An air cylinder lies 53 mm above a steel table, and its rear eye needs a support; two a year. The eye is 16 mm wide with an 8.1 mm bore across the cylinder's axis, and takes an M8 screw with a lock nut. The table has M6 threads in line with the eye, 32 and 48 mm to the side of the cylinder's axis. The front mount normally takes the thrust, but the support must hold 245 N along the axis if that mount works loose. The air is dry and the site indoors.

An angle folded from 4 mm S235 reaches from the table to the eye with one bend. It stands flat against the eye's side, 8 mm from the cylinder's axis. The upright is 65 mm high and 22 mm wide, with a 9 mm hole at 53 mm.

The thrust bends it edgewise, where it is stiff: 245 N x 49 mm on a section 4 mm thick and 22 mm deep gives 37 MPa at the foot. The foot itself is twisted on the way to the nearer screw: 245 x 51 = 12.5 N m gives about 120 MPa in shear, close to this steel's limit of 135. That is accepted only because the load needs a loose front mount.

The foot is 50 mm long and points away from the cylinder. Its 6.6 mm holes are 24 and 40 mm from the upright's outer face. The M8 screw and its nut end about 14 mm from that face, so a key still comes straight down on the nearer screw. The piece is zinc plated.

The model, in build123d:

```python
"""Tail bracket. x runs along the cylinder, z = 0 is the table, and y counts away from the cylinder, from the upright's outer face, which lies 8 mm from the cylinder's axis."""

from functools import cache
from build123d import *

RIGHT = (1, 0, 0)
REAR = (0, 1, 0)
FRONT = (0, -1, 0)
UP = (0, 0, 1)
CLEAR = {3: 3.4, 4: 4.5, 5: 5.5, 6: 6.6, 8: 9, 10: 11}  # ISO 273 medium
BED_T = 15
RAIL_H = 28
CARRIAGE_T = 20
FEED_Z = RAIL_H + CARRIAGE_T / 2
BRACKET_T = 4
TAIL_BRACKET, TAIL_SCREW_Y = (22, 50), (24, 40)


def on(x, y, z, up=UP, across=None):
    """A place whose z axis points along up."""
    return Location(Plane((x, y, z), x_dir=across or (REAR if up[0] else RIGHT), z_dir=up))


@cache
def turned(*profile):
    """A solid of revolution about z from (radius, z) corners."""
    with BuildPart() as body:
        with BuildSketch(Plane.XZ):
            Polygon(*profile, align=None)
        revolve(axis=Axis.Z)
    return body.part


def sink(places, *profile):
    with Locations(*places):
        add(turned((0, 0), *profile), mode=Mode.SUBTRACT)


def drilled(places, d, depth):
    sink(places, (d / 2, 0), (d / 2, -depth), (0, -depth))


def strip(line, t, r=None):
    """The section of a folded sheet: the metal lies left of the line, and each bend has the inner radius r."""
    r, points = r or t, [Vector(p) for p in line]
    ways = [(b - a).normalized() for a, b in zip(points, points[1:])]
    normals = [Vector(-w.Y, w.X) for w in (ways[0], *ways, ways[-1])]
    back = [p + (a + b) * (t / (1 + a.dot(b))) for p, a, b in zip(points, normals, normals[1:])]
    with BuildSketch() as section:
        Polygon(*points, *back[::-1], align=None)
        for k in range(1, len(points) - 1):
            outer, inner = (points[k], back[k]) if ways[k - 1].cross(ways[k]).Z > 0 else (back[k], points[k])
            fillet(section.vertices().sort_by_distance(outer)[0], r + t)
            fillet(section.vertices().sort_by_distance(inner)[0], r)
    return section.sketch


def fold(plane, line, t, width, r=None):
    extrude(plane * strip(line, t, r), amount=width / 2, both=True)


axis = FEED_Z + BED_T
with BuildPart() as bracket:
    fold(Plane.YZ, ((0, axis + 12), (0, 0), (TAIL_BRACKET[1], 0)), BRACKET_T, TAIL_BRACKET[0])
    drilled([on(0, 0, axis, FRONT)], CLEAR[8], BRACKET_T)
    drilled([Pos(0, y, BRACKET_T) for y in TAIL_SCREW_Y], CLEAR[6], BRACKET_T)

result = bracket.part
```
